Inside each 20 mm cylinder of an air gripper, one piece joins two rods end to end and drives a pinion. 400 a year. Datum: the end face that the piston is clamped on, and the shaft's axis.
- Pinion: module 1, 18 teeth, 20°, 8 mm wide, its axis 17 mm from the shaft's. It stands 37 mm from the datum face with the gripper closed and 12 mm when open. Tooth force up to 141 N.
- Guide rod, at the datum face: 6.97 mm pilot, 7 mm deep, then M6 to 16 mm.
- Piston rod, at the other end: 9.97 mm, 25 mm deep to its shoulder, then M6 for 10 mm more.
- The other end is also the stop face, 62 mm from the datum.
- Bending: 20.5 N m at the stop end, 8.7 N m at the datum face.
- Greased; the piece must not touch the cylinder.

Teeth and rod sockets compete for the same section, so the wall between them is the point to watch. The tooth roots lie 6.75 mm from the axis, and the 10 mm socket leaves 1.75 mm under them where the two overlap.

The bar is 303 stainless turned to 19.6 mm, 0.2 mm clear of the cylinder all round. Pilots and M6 threads are cut from each end and joined by the 5 mm tap drill. Then a flat is milled 9 mm from the axis and the teeth are cut into it.

There are 13 tooth gaps, centred between the pinion's two end positions. The outermost lie 6.3 mm beyond the pinion's axis at either end of travel. The pinion's tips cross the level of the flat 6 mm from its axis, so every tooth that dips below it finds a gap.

The model, in build123d:

```python
"""Rack. Centred on the origin; the teeth face +x, the piston rod enters from below and the guide rod from above."""

import math
from build123d import *

BODY_L = 140
ROD_PITCH = 34
STROKE = 25  # of each finger
EDGE = 0.3  # edge break
M6 = (6, 1, 5)
CLIP = dict(bore=24, groove=25.2, slot=1.3, land=1.8, t=1.2, lug=4.4, back=2.6, gap=5.2)
COVER_L = 15
PLATE_T = 1
BUMPER_T = 2
BUMPER_SEAT = 1
END_CLIP_AT = BODY_L / 2 - CLIP["land"] - CLIP["t"]
COVER_AT = END_CLIP_AT - PLATE_T - COVER_L
STOP_AT = COVER_AT + BUMPER_SEAT - BUMPER_T  # the bumper's face
ROD_D = 10  # the stock size of bush and seal
PLUG_L = 25
SPIGOT_D = 7
SPIGOT_IN_RACK = 7
PISTON_L = 5.5
HOLDER_L = 7.5
PISTON_AT = STOP_AT - HOLDER_L - PISTON_L
MODULE = 1
TEETH = 18
PRESSURE_ANGLE = 20
RACK_D, RACK_GAPS = 19.6, 13
RACK_PILOT, RACK_THREAD = SPIGOT_IN_RACK + 0.5, 11  # the guide rod's pilot, and the thread behind each pilot
PITCH_R = MODULE * TEETH / 2
TOOTH_PITCH = math.pi * MODULE
RACK_LINE = ROD_PITCH / 2 - PITCH_R  # pitch line from the shaft's axis
RACK_L = PISTON_AT + STOP_AT - STROKE
RACK_AT = PISTON_AT - RACK_L / 2
TEETH_AT = STROKE / 2 - RACK_AT  # the middle gap, from the rack's middle


def tan(degrees):
    return math.tan(math.radians(degrees))


def rounds(part, d):
    """The circular edges of that diameter, lowest first."""
    return part.edges().filter_by(GeomType.CIRCLE).filter_by(lambda e: abs(2 * e.radius - d) < 1e-3).sort_by(Axis.Z)


def mouths(normal, *points):
    return Locations(*[Plane(point, z_dir=normal) for point in points])


def hole(*steps, mouth=EDGE, point=None):
    """The room of a hole that runs down from z = 0 in steps of (diameter, depth), with a chamfered mouth and a drill's point."""
    outline, top = [(0, 0), (steps[0][0] / 2 + mouth, 0)], mouth
    for d, depth in steps:
        outline += [(d / 2, -top), (d / 2, -depth)]
        top = depth
    outline.append((0, -top - (d / 2 / tan(point / 2) if point else 0)))
    with BuildPart() as room:
        with BuildSketch(Plane.XZ):
            Polygon(*dict.fromkeys(outline), align=None)
        revolve(axis=Axis.Z)
    return room.part


with BuildPart() as rack:
    Cylinder(RACK_D / 2, RACK_L)
    chamfer(rounds(rack, RACK_D), EDGE)
    Hole(M6[2] / 2)
    for way, d, depth in ((-1, ROD_D, PLUG_L), (1, SPIGOT_D, RACK_PILOT)):
        with mouths((0, 0, way), (0, 0, way * RACK_L / 2)):
            add(hole((d, depth), (M6[0], depth + RACK_THREAD)), mode=Mode.SUBTRACT)
    with BuildSketch(Plane.XZ):
        with Locations((RACK_LINE + MODULE, 0)):
            Rectangle(RACK_D, RACK_L, align=(Align.MIN, Align.CENTER))  # the flat that the teeth stand in
        with Locations((0, TEETH_AT)):
            with GridLocations(0, TOOTH_PITCH, 1, RACK_GAPS):
                flank = [(RACK_LINE + h, TOOTH_PITCH / 4 + h * tan(PRESSURE_ANGLE)) for h in (1.25 * MODULE, -1.25 * MODULE)]
                Polygon(*flank, *[(x, -z) for x, z in reversed(flank)], align=None)
    extrude(amount=RACK_D / 2, both=True, mode=Mode.SUBTRACT)

result = rack.part
```
